You're designing a double cylinder for a fluid-driven robot joint: two parallel 36 mm bores, 42 mm apart, with z measured from the clamped diaphragms.

At z 0 a bonnet with a slot-shaped socket, 41 mm wide and 1 deep, closes both bores. Its four M3 screws stand at x ±34.7, y ±18.5. At the far end, z 79.5, a neighbour's round spigots enter the bores, and two M4 screws arrive at x 0, y ±11.

Each piston carries an 8.03 mm cross pin that sticks out on both sides. It moves 20.2 mm either way of z 50 in work and must be stopped at 21.5. The diaphragm's fold reaches z 24 and must always lie on unbroken wall. Pressure peaks at 3.2 MPa, which is 2.9 kN on a piston, and a stop may see all of it. Surroundings are wet. 40 a year.

One block holds both bores, so that they stay parallel. It is milled from 6061-T6 and hard anodised, because the pistons slide in it. The wall is 2 mm, where 3.2 MPa makes 3.2 × 18 / 2 = 29 MPa, and 6 mm between the bores.

The cross pins leave through slots 8.1 mm wide on both sides. Their ends are the stops, 21.5 mm each way of z 50. A slot therefore begins at z 24.45, just beyond the fold's reach. A pin at the end bears on two 2 mm walls: 2,900 / (2 × 2 × 8) = 91 MPa.

At the bonnet end an 8 mm deep step is a 1 mm spigot and a 7 mm flange with the four M3 threads. The M4 threads at the tail use the web between the bores, which is 13.5 mm thick at y ±11. A lead-in of 0.5 mm at the bonnet end helps the pistons in.

The part in FreeCAD (millimetres):

```python
"""Medium barrel."""

import math
import FreeCAD as App
import Part
from FreeCAD import Vector

PITCH = {2.5: 0.45, 3: 0.5, 4: 0.7, 5: 0.8, 6: 1, 8: 1.25}
PILOT_PLAY = 0.06  # on the diameter, taken off the spigot
LEAD_IN = 0.5
BEAD = 2
PIN_D = 8
LAND = 12
LUG_R = 3.2
TWIN_FLANGE = 8
TAIL_SCREW = 11
TWIN_SOCKET = 1


class Ram:
    """The sizes of a cylinder that follow from its bore and its stroke from stop to stop."""

    def __init__(self, bore, stroke):
        self.bore = bore
        self.stroke = stroke
        self.pin = stroke + 7  # cross pin behind the piston's crown
        self.piston = self.pin + LAND / 2
        self.barrel = self.piston + stroke / 2 + 2
        self.side = bore / 2 + 3  # each bore of a twin from its middle
        self.half = bore / 2 + 3.7  # half the thickness of a twin's bonnet
        lug_y = self.half - LUG_R
        self.lug = (round(self.side + math.sqrt((bore / 2 + 5) ** 2 - lug_y ** 2), 1), lug_y)


MEDIUM = Ram(36, 43)


def corners(x, y, z=0.0):
    return [Vector(i * x, j * y, z) for i in (1, -1) for j in (1, -1)]


def slot(centers, width, height, z=0.0):
    """A slot along x, extruded up from z."""
    x, r = centers / 2, width / 2
    wire = Part.Wire([
        Part.LineSegment(Vector(-x, -r, z), Vector(x, -r, z)).toShape(),
        Part.Arc(Vector(x, -r, z), Vector(x + r, 0, z), Vector(x, r, z)).toShape(),
        Part.LineSegment(Vector(x, r, z), Vector(-x, r, z)).toShape(),
        Part.Arc(Vector(-x, r, z), Vector(-x - r, 0, z), Vector(-x, -r, z)).toShape(),
    ])
    return Part.Face(wire).extrude(Vector(0, 0, height))


def tapped(place, size, depth):
    """Blind threads, drilled three pitches deeper."""
    core, end = size - PITCH[size], depth + 3 * PITCH[size]
    down = Vector(0, 0, -1)
    return [
        Part.makeCylinder(size / 2, depth, place, down),
        Part.makeCylinder(core / 2, end - depth, place + down * depth, down),
        Part.makeCone(core / 2, 0, 0.18 * core, place + down * end, down),
    ]


def bored(place, d, depth):
    """A seat with a lead-in."""
    return [
        Part.makeCone(d / 2 + LEAD_IN, d / 2, LEAD_IN, place),
        Part.makeCylinder(d / 2, depth - LEAD_IN, place + Vector(0, 0, LEAD_IN)),
    ]


def pin_slots(c, places):
    """Slots for the cross pins; their ends stop the pistons before a diaphragm leaves its fold, and give each joint its zero."""
    upright = App.Rotation(Vector(1, 0, 0), 90) * App.Rotation(Vector(0, 0, 1), 90)
    pin_slot = slot(c.stroke, PIN_D + 0.1, 2 * c.bore)
    return [pin_slot.transformed(App.Placement(Vector(x, c.bore, c.pin), upright).toMatrix()) for x in places]


def twin_flange(c, z, height):
    x = c.lug[0] + LUG_R
    middle = z + height / 2
    plate = Part.makeBox(2 * x, 2 * c.half, height, Vector(-x, -c.half, z))
    plate = plate.makeFillet(LUG_R, [e for e in plate.Edges if abs(e.CenterOfMass.z - middle) < 1e-4])
    flange = plate.fuse(slot(2 * c.side, 2 * c.half - 0.4, height, z)).removeSplitter()
    # upright edges where the round ends leave the plate
    edges = [
        e for e in flange.Edges
        if abs(e.CenterOfMass.z - middle) < 1e-4
        and abs(abs(e.CenterOfMass.x) - x) < 1e-4
        and abs(e.CenterOfMass.y) < c.lug[1] - 0.1
    ]
    return flange.makeFillet(8.5, edges)


c = MEDIUM

flange = twin_flange(c, TWIN_SOCKET, TWIN_FLANGE - TWIN_SOCKET)
pilot = slot(2 * c.side, c.bore + 2 * BEAD + 1 - PILOT_PLAY, TWIN_SOCKET)
body = slot(2 * c.side, c.bore + 4, c.barrel)
barrel = body.multiFuse([flange, pilot]).removeSplitter()

for x in (c.side, -c.side):
    barrel = barrel.cut(bored(Vector(x, 0, 0), c.bore, c.barrel))
barrel = barrel.cut(pin_slots(c, (c.side, -c.side)))
barrel = barrel.cut([Part.makeCylinder(3 / 2, TWIN_FLANGE, place) for place in corners(*c.lug)])
for y in (TAIL_SCREW, -TAIL_SCREW):
    barrel = barrel.cut(tapped(Vector(0, y, c.barrel), 4, 9))

result = barrel.removeSplitter()
Part.show(result)
```
